Design the body of a mobile robot's drive wheel; a polyurethane tyre is cured onto it. Measure from the tyre's inboard edge, outward.

- Tyre: 150 mm outside, 8 mm thick, 40 mm wide. It must neither creep round nor slide off sideways.
- Shaft: 20 mm, with a 6 x 6 x 22 key. A 25 mm sleeve ends at 8 mm and is the wheel's stop; the shaft itself ends at 32.5 mm.
- An end cap clamps the wheel against that sleeve with a foot of 36 mm diameter. Its 118 mm disc starts at 39.5 mm and must not touch the rim.
- The gear case has a boss of 50 mm diameter that reaches to 6 mm.
- Load: 300 N standing, 25 N m peak torque both ways.
- Indoor floors, 400 wheels a year.

The gear case reaches into the wheel from one side and the cap from the other, so the section is a rim with a web between two dishes. I turn it from 6061-T6. The web runs from 8 to 33 mm: it clears the boss by 2 mm and stands 0.5 mm beyond the shaft's end, so the cap clamps the wheel and not the shaft.

That 25 mm of hub holds the whole key. At 25 N m the key presses with 2,500 N on about 16 x 2.5 mm, or 62 MPa, which the alloy takes without a steel insert.

The dishes are 120 mm across, 2 mm more than the cap, and leave a 7 mm rim. Two grooves, 6 wide and 2 deep, lock the tyre sideways, and a knurled land between them stops creep. Six 25 mm holes in the web save about 0.2 kg. The inboard dish, its hub face and the bore are cut in one chucking, so the wheel sits square on the sleeve.

The model, in build123d:

```python
"""Wheel."""

import functools
import math
from build123d import *

WHEEL_D, TYRE_T, WHEEL_X0, WHEEL_W = 150, 8, 203, 40
CAP_D = 118
WEB_X, WEB_HOLES = (211, 236), (6, 25, 76)  # count, size and pitch circle of the holes that lighten it
RIM_GROOVES, RIM_GROOVE_DEPTH = [(8, 14), (26, 32)], 2
B6004 = (20, 42, 12, 27)
KEY_DEPTHS = {3: (1.8, 1.4), 4: (2.5, 1.8), 5: (3, 2.3), 6: (3.5, 2.8)}  # DIN 6885, by width: in the shaft and in the hub


def outline(points, radius=0, plane=Plane.XY):
    """A polygon; a corner's third number is a radius of its own."""
    with BuildSketch() as s:
        Polygon(*[p[:2] for p in points], align=None)
        for x, y, *own in points:
            if r := own[0] if own else radius:
                fillet(s.vertices().sort_by_distance((x, y, 0))[0], r)
    face = s.face()
    return plane * (face if face.normal_at().Z > 0 else -face)


def half_section(points):
    """(radius, z) corners of a turned piece."""
    return outline(points, plane=Plane.XZ)


def block(x, y, z, mode=Mode.ADD):
    """A box between the limits given for each axis."""
    with Locations((sum(x) / 2, sum(y) / 2, sum(z) / 2)):
        Box(abs(x[1] - x[0]), abs(y[1] - y[0]), abs(z[1] - z[0]), mode=mode)


def holes(d, at, plane=Plane.XY, depth=None):
    with Locations(plane), Locations(*at):
        Hole(d / 2, depth)


def keyway(d, width):
    """DIN 6885 keyway on the +x side of a bore."""
    block((0, d / 2 + KEY_DEPTHS[width][1]), (-width / 2, width / 2), (-300, 300), Mode.SUBTRACT)


def polar(r, angle):
    return r * math.cos(angle), r * math.sin(angle)


RIM_R, DISH_R = WHEEL_D / 2 - TYRE_T, CAP_D / 2 + 1
WEB_Z = tuple(x - WHEEL_X0 for x in WEB_X)


def rim_line():
    """The rim with its two grooves, which key the tyre against side loads; the land between them gets a knurl against creep, which is not drawn."""
    floor = RIM_R - RIM_GROOVE_DEPTH
    return [(RIM_R, 0), *[p for z0, z1 in RIM_GROOVES for p in ((RIM_R, z0), (floor, z0), (floor, z1), (RIM_R, z1))], (RIM_R, WHEEL_W)]


def wheel_section():
    r, (z0, z1) = B6004[0] / 2, WEB_Z
    rim = [(DISH_R, 0), *rim_line(), (DISH_R, WHEEL_W)]
    return rim + [(DISH_R, z1), (r + 0.5, z1), (r, z1 - 0.5), (r, z0 + 0.5), (r + 0.5, z0), (DISH_R, z0)]


WEB_HOLE_PLACES = [polar(WEB_HOLES[2] / 2, (k + 0.5) * 2 * math.pi / WEB_HOLES[0]) for k in range(WEB_HOLES[0])]


@functools.cache
def make_wheel():
    with BuildPart() as p:
        revolve(half_section(wheel_section()), Axis.Z)
        keyway(B6004[0], 6)
        holes(WEB_HOLES[1], WEB_HOLE_PLACES)
    return p.part


result = make_wheel()
```
